- One of the four legs of a short belt conveyor that feeds cartons to a robot.
- Heights from the floor: the cross beam above, a steel hollow section 50 mm wide, has its underside at 542 mm. The foot plate below, 62 mm square, has its top at 40 mm. Both joints are permanent.
- The leg stands flush with the beam's end and sides.
- A levelling foot's M12 stem comes up through the middle of the foot plate, by as much as 25 mm.
- Load: the conveyor weighs about 35 kg and carries up to 80 kg of cartons. Someone may bump it along its length with 300 N at the height of the beam.
- Dry hall, with knocks from pallet trucks.
- 240 a year.

The weight is small, about 115 × 9.81 / 4 = 280 N a leg, so the bump decides. It gives each leg 75 N at the floor, or 75 × 0.54 = 41 Nm where the leg meets the beam. A square hollow section of 50 × 50 × 3 mm has a section modulus of about 8000 mm³, so it sees 5 MPa. That is far more than strength needs, but a leg must also take a pallet truck's knock without a dent, and a 3 mm wall welds without burning through.

The 50 mm width matches the beam, so the sides lie flush. At the foot plate the welds run along a flat face. At the beam only two of the leg's walls meet the flat underside; the two that are flush with the beam's sides end under its rounded corners, of 6 mm radius, where the gap grows from 0.8 mm at the wall's inner face to 6 mm at its outer. Those two walls carry the bump, so this groove must be filled with weld. The tube is open inside, which leaves room for the levelling foot's stem; a solid bar would need a bore.

The length follows from the two neighbours: 542 − 40 = 502 mm. Both ends are sawn square, with no holes and no mitres, so a stop on the saw is the only set-up. S235 is what beam and foot are made of, and the whole trestle is powder coated after welding.

The model, in build123d:

```python
"""Leg, upright, from its lower end at z = 0, which stands on the foot plate 40 mm above the floor."""

from build123d import *

CONVEYOR_Z = (600, 690)
LEG = (50, 50, 3)
LEG_Z = 40
SADDLE = (110, 8)
BEAM_Z = CONVEYOR_Z[0] - SADDLE[1] - LEG[1] / 2
UP = (0, 0, 1)
CUT = Mode.SUBTRACT


def outline(points, plane=Plane.XY):
    """A closed outline; a third number rounds its corner."""
    with BuildSketch(plane) as sketch:
        Polygon(*[p[:2] for p in points], align=None)
        for x, y, r in (p for p in points if len(p) > 2):
            fillet(sketch.vertices().sort_by_distance((x, y, 0))[0], r)
    return sketch.sketch


def slab(points, level, thickness, way=UP, mode=Mode.ADD):
    """An outline extruded along way from that level; the points give the two other coordinates."""
    plane = {0: Plane.YZ.offset(level), 1: Plane.XZ.offset(-level), 2: Plane.XY.offset(level)}[[abs(v) for v in way].index(1)]
    extrude(outline(points, plane), amount=thickness, dir=way, mode=mode)


def oblong(x0, x1, y0, y1, r=None):
    return [(x, y, r) if r else (x, y) for x, y in ((x0, y0), (x1, y0), (x1, y1), (x0, y1))]


def box_tube(size, start, end, way=UP):
    """A hollow section to EN 10219, its corners rounded by twice the wall."""
    w, h, wall = size
    slab(oblong(-w / 2, w / 2, -h / 2, h / 2, 2 * wall), start, end - start, way)
    slab(oblong(wall - w / 2, w / 2 - wall, wall - h / 2, h / 2 - wall, wall), start, end - start, way, CUT)


with BuildPart() as leg:
    box_tube(LEG, 0, BEAM_Z - LEG[1] / 2 - LEG_Z)

result = leg.part
```
